A robot's spring balancer hangs between two iron cheeks and swings about 15° up and down as the arm moves. One pin on each side carries it.

Datum: the floor of a recess in the cheek's outer face, 104 mm across and 2 mm deep. Distances run inward.
- Bore through the cheek: 50 mm, ending at the inner face at 46 mm.
- Four M8 threads in the recess floor on a 76 mm circle.
- The balancer's spherical plain bearing has a 35 mm bore, and its ball reaches from 48.5 to 73.5 mm.
- The pin goes in from outside with the balancer already in place, and must also keep it centred between the cheeks.
- Load: 16 kN across the pin at the bearing, as the arm hits its buffer.
- Spray.
- Two per robot, 600 a year.

Everything must enter from outside, so the pin steps down inward: a 98 mm flange, a 50 mm body for the cheek and a 35 mm nose for the bearing. It is turned from 16MnCr5, case-hardened and ground, because the ball may creep on the nose and would wear soft steel.

The 50 mm body runs on past the cheek to 48.25 mm. Its shoulder stands 0.25 mm from the ball, and with the pin opposite it centres the balancer without pinching it. The nose is 25 mm long, as wide as the ball.

The bearing's middle lies 12.75 mm from the step. There 16 kN gives 204 N m, or 48 MPa in 35 mm, which hardened steel carries easily.

Both diameters are 0.02 mm under their bores, so the pin slides in by hand. Four M8 screws through the 8 mm flange only hold it in place; the cheek's bore takes the load. The pin is blackened, which alone does not keep rust away in spray, so body and nose are greased before it goes in, and the flange and its screw heads are coated with rust-proofing wax once they are tight.

The model, in build123d:

```python
"""Trunnion pin. z = 0 is the floor of the cheek's recess and z rises outward, so distances inward are negative."""

import math
from collections import namedtuple
from functools import cache
from build123d import *

def up(z, x=0, y=0):
    return Plane((x, y, z), x_dir=(1, 0, 0), z_dir=(0, 0, 1))


def right(x, y=0, z=0):
    return Plane((x, y, z), x_dir=(0, 1, 0), z_dir=(1, 0, 0))


def left(x, y=0, z=0):
    return Plane((x, y, z), x_dir=(0, 1, 0), z_dir=(-1, 0, 0))


def polar(radius, angle):
    return radius * math.cos(math.radians(angle)), radius * math.sin(math.radians(angle))


def circle_of(count, pitch_d, start=0):
    return tuple(polar(pitch_d / 2, start + 360 * k / count) for k in range(count))


Bolts = namedtuple("Bolts", "size length plane spots grip")
Holes = namedtuple("Holes", "plane spots d depth thread pitch reamed sink", defaults=(0, 0, False, 0))
METRIC = {3: (0.5, 5.5, 2.5, 3.4), 4: (0.7, 7, 3, 4.5), 5: (0.8, 8.5, 4, 5.5), 6: (1, 10, 5, 6.6), 8: (1.25, 13, 6, 9),
          10: (1.5, 16, 8, 11), 12: (1.75, 18, 10, 13.5), 16: (2, 24, 14, 17.5), 20: (2.5, 30, 17, 22)}
MIDDLE = ((0, 0),)


def clearance(bolts, plane=None, depth=None):
    return Holes(plane or bolts.plane, bolts.spots, METRIC[bolts.size][3], (depth or bolts.grip) + 1)


def tap_drill(holes):
    return {(8, 1.25): 6.8, (12, 1.75): 10.2}.get((holes.d, holes.pitch), holes.d - holes.pitch) if holes.thread else holes.d


BALANCER_X, TRUNNION_Y, TRUNNION_Z = -255, -388, 662
Bearing = namedtuple("Bearing", "name bore outside width kg")
GE35, GE35_BALL = Bearing("sealed spherical plain bearing GE35 UK-2RS", 35, 55, 20, 0.23), (47, 25)  # its ball: diameter and width
CHEEK_T, CHEEK_GAP = 48, 330
CHEEK_IN = BALANCER_X + CHEEK_GAP / 2
CHEEK_OUT = CHEEK_IN + CHEEK_T
TRUNNION_FACES = (right(CHEEK_OUT - 2, TRUNNION_Y, TRUNNION_Z), left(2 * BALANCER_X - CHEEK_OUT + 2, TRUNNION_Y, TRUNNION_Z))
TRUNNION_D = 50
TRUNNION_HEAD = 98
PIN_FLANGE = 8
TRUNNION_BOLTS = tuple(Bolts(8, 20, face.offset(PIN_FLANGE), circle_of(4, 76, 45), PIN_FLANGE) for face in TRUNNION_FACES)
BARREL_BOSS = CHEEK_GAP / 2 - 3
TRUNNION_BALL = BARREL_BOSS - 12  # from the balancer's middle to the middle of each ball
PIN_SHOULDER = TRUNNION_BALL + GE35_BALL[1] / 2 + 0.25  # it leaves the barrel 0.25 a side
CUT = Mode.SUBTRACT


def chamfered(points):
    """The corners of an outline, with each (u, v, -c) opened into a chamfer of c."""
    corners = []
    for before, point, after in zip((points[-1], *points[:-1]), points, (*points[1:], points[0])):
        if len(point) == 3 and point[2] < 0:
            here = Vector(*point[:2])
            corners += [tuple(here - (Vector(*other[:2]) - here).normalized() * point[2])[:2] for other in (before, after)]
        else:
            corners.append(point)
    return corners


def outline(points):
    """A sketch through (u, v), (u, v, radius) or (u, v, -chamfer)."""
    points = chamfered(points)
    with BuildSketch() as sketch:
        Polygon(*[p[:2] for p in points], align=None)
        for point in points:
            if len(point) == 3 and point[2]:
                fillet(sketch.vertices().sort_by_distance(point[:2])[0], point[2])
    return sketch.sketch


def turned(profile, plane=Plane.XY, mode=Mode.ADD):
    """Revolves (radius, height) about the plane's normal."""
    section = Plane(plane.origin, x_dir=plane.x_dir, z_dir=-plane.y_dir) * outline(profile)
    return revolve(section, Axis(plane.origin, plane.z_dir), mode=mode)


def to_axis(line):
    """An open line of (radius, height), closed along the axis."""
    return ((0, line[0][1]), *line, (0, line[-1][1]))


def tools_at(profile, plane, spots=MIDDLE):
    tool = turned(profile, mode=Mode.PRIVATE)
    return [plane.location * Pos(*spot) * tool for spot in spots]


def drill(*patterns):
    tools = []
    for holes in patterns:
        r, core = holes.d / 2, tap_drill(holes) / 2
        mouth = ((holes.sink / 2, 2), (holes.sink / 2, 0), (r, r - holes.sink / 2)) if holes.sink else ((r, 2),)
        wall = ((r, -holes.thread), (core, -holes.thread)) if holes.thread else ()
        tools += tools_at(((0, 2), *mouth, *wall, (core, -holes.depth), (0, -holes.depth - core * math.tan(math.radians(20)))), holes.plane, holes.spots)
    add(tools, mode=CUT)


PIN_R = (GE35.bore - 0.02) / 2
PIN_STEP = BALANCER_X + PIN_SHOULDER - TRUNNION_FACES[0].origin.X
TRUNNION_PROFILE = to_axis(((PIN_R, PIN_STEP - GE35_BALL[1], -1), (PIN_R, PIN_STEP), ((TRUNNION_D - 0.02) / 2, PIN_STEP, -0.5), ((TRUNNION_D - 0.02) / 2, 0), (TRUNNION_HEAD / 2, 0),
                            (TRUNNION_HEAD / 2, PIN_FLANGE, -1), (26, PIN_FLANGE), (23, PIN_FLANGE + 3)))
TRUNNION_HOLES = clearance(TRUNNION_BOLTS[0], up(PIN_FLANGE))


def lathe_piece(profile, *holes):
    with BuildPart() as piece:
        turned(profile)
        drill(*holes)
    return piece.part


@cache
def make_trunnion_pin():
    return lathe_piece(TRUNNION_PROFILE, TRUNNION_HOLES)


result = make_trunnion_pin()
```
